This upright plate hangs a small robot's axle under its body. Two stand face to face at each axle, so 2000 a year. Datum: x from the robot's middle, z from the ground, and the plate's inner face.

Above is the body's floor, underside at z 136 and flat out to x ±96.5, with 4.5 mm holes at x 0 and ±80, 12 mm outward from the inner face. Against the inner face lies a channel from z 95 to 106, with M4 screws at (0, 101) and (±79.5, 101). Another pair of M4 screws, or the driver for them, passes at (±44, 102.5). A strap below is held by M4 screws at (±20, 74.7).

Knuckles and motors sweep everything below z 95 outboard of x ±50, and tyres swing in to x ±112. At worst one wheel carries 62 N, and the strap, which the knuckles push at z 45, pushes sideways with 170 N, shared by the two plates. Indoor use, with knocks.

A plate loaded in its own plane can be thin. Half the strap's push, 85 N, acts 56 mm below the channel's screws, which is only 4.8 N m on a section about 75 mm wide, or about 5 MPa. So it is 1 mm DC01, laser-cut with one fold and powder coated.

The fold is a 19 mm top flange, turned outward, with the three floor holes 12 mm from the inner face. The flange is 190 mm wide, to stay on the floor's flat. Lower down the plate widens to 219 mm to back the channel, still clear of the tyres' sweep.

Outboard the lower edge lies at z 95.5, just above the knuckles' sweep. In the middle a keel drops to z 69 to reach the strap's screws, with sloping flanks that keep clear of the motors. All holes are 4.5 mm. Three windows lie between z 106 and 121.

The model, in build123d:

```python
"""Cross plate."""

from build123d import *

SHEET, PLATE, BAR = 1, 2, 3
BEND_R = {SHEET: 1, PLATE: 2, BAR: 2.5}  # inside radius for each thickness
SHEET_ZONE = BEND_R[SHEET] + SHEET
M4_HOLE = 4.5
FLOOR_Z = 136
PLATE_TOP_X, PLATE_X, PLATE_KNEE_Z = 95, 109.5, 106.5
ARCH_X, KEEL_X, KEEL_Z = 48.5, 27, 69
WINDOW_Z, WINDOW_X = (106, 121), (33, 45, 93, 85)
TOP_FLANGE, FLOOR_SCREW_OUT, FLOOR_SCREW_X = 19, 12, (-80, 0, 80)
CHANNEL_Z = 95
PLATE_EDGE_Z = CHANNEL_Z + 0.5  # the knuckles swing under this edge, wherever the frame's screws settle in their holes
CHANNEL_SCREW_X, CHANNEL_SCREW_Z = 79.5, 101
SPINE_SCREW_X, SPINE_SCREW_Z = 44, 102.5
STRAP_SCREW_X, STRAP_SCREW_Z = 20, 74.7
X = Vector(1, 0, 0)
Z = Vector(0, 0, 1)
BOTH = (1, -1)


def mirrored(half):
    """The points of one half of an outline, followed by their mirror images."""
    return [*half, *[(-x, y) for x, y in reversed(half)]]


def bent(plane, points, thickness):
    """Section of a sheet that is bent at each inner point. The points lie on one face, the metal to their left."""
    lefts = [Z.cross(Vector(b) - Vector(a)).normalized() for a, b in zip(points, points[1:])]
    middle = [Vector(p) + (a + b) * (thickness / 2 / (1 + a.dot(b))) for p, a, b in zip(points, [lefts[0], *lefts], [*lefts, lefts[-1]])]
    with BuildSketch(plane) as section:
        with BuildLine():
            FilletPolyline(*middle, radius=BEND_R[thickness] + thickness / 2)
        trace(line_width=thickness)
    return section.sketch


def rounded(points, radius):
    """An outline through points with its corners rounded; a point may name its own radius, 0 for a sharp corner."""
    with BuildSketch() as outline:
        Polygon(*[p[:2] for p in points], align=None)
        for p in points:
            if r := p[2] if len(p) > 2 else radius:
                fillet(outline.vertices().sort_by_distance((*p[:2], 0))[0], r)
    face = outline.sketch.face()
    return face if face.normal_at().Z > 0 else -face


zone, (low, high), (middle, inner, foot, head) = SHEET_ZONE, WINDOW_Z, WINDOW_X
half = [(KEEL_X, KEEL_Z, 2), (ARCH_X, PLATE_EDGE_Z, 1), (PLATE_X, PLATE_EDGE_Z, 3), (PLATE_X, PLATE_KNEE_Z, 3), (PLATE_TOP_X, FLOOR_Z - zone, 0)]
with BuildSketch() as windows:
    with Locations((0, (low + high) / 2)):
        Rectangle(2 * middle, high - low)
    for side in BOTH:
        add(rounded([(side * inner, low), (side * foot, low), (side * head, high), (side * inner, high)], 0))
    chamfer(windows.vertices(), 2.5)
with BuildPart() as plate:
    with BuildSketch(Plane.XZ):
        add(rounded([*half, *[(-x, z, r) for x, z, r in reversed(half)]], 0))
        add(windows.sketch, mode=Mode.SUBTRACT)
        with Locations((0, CHANNEL_SCREW_Z), *mirrored([(CHANNEL_SCREW_X, CHANNEL_SCREW_Z), (SPINE_SCREW_X, SPINE_SCREW_Z), (STRAP_SCREW_X, STRAP_SCREW_Z)])):
            Circle(M4_HOLE / 2, mode=Mode.SUBTRACT)
    extrude(amount=SHEET)
    section = bent(Plane.YZ, [(0, FLOOR_Z - zone - 0.01), (0, FLOOR_Z), (-TOP_FLANGE, FLOOR_Z)], SHEET)
    extrude(section, PLATE_TOP_X, dir=X, both=True)
    with Locations(*[(x, -FLOOR_SCREW_OUT, FLOOR_Z) for x in FLOOR_SCREW_X]):
        Hole(M4_HOLE / 2, SHEET)

result = plate.part
```
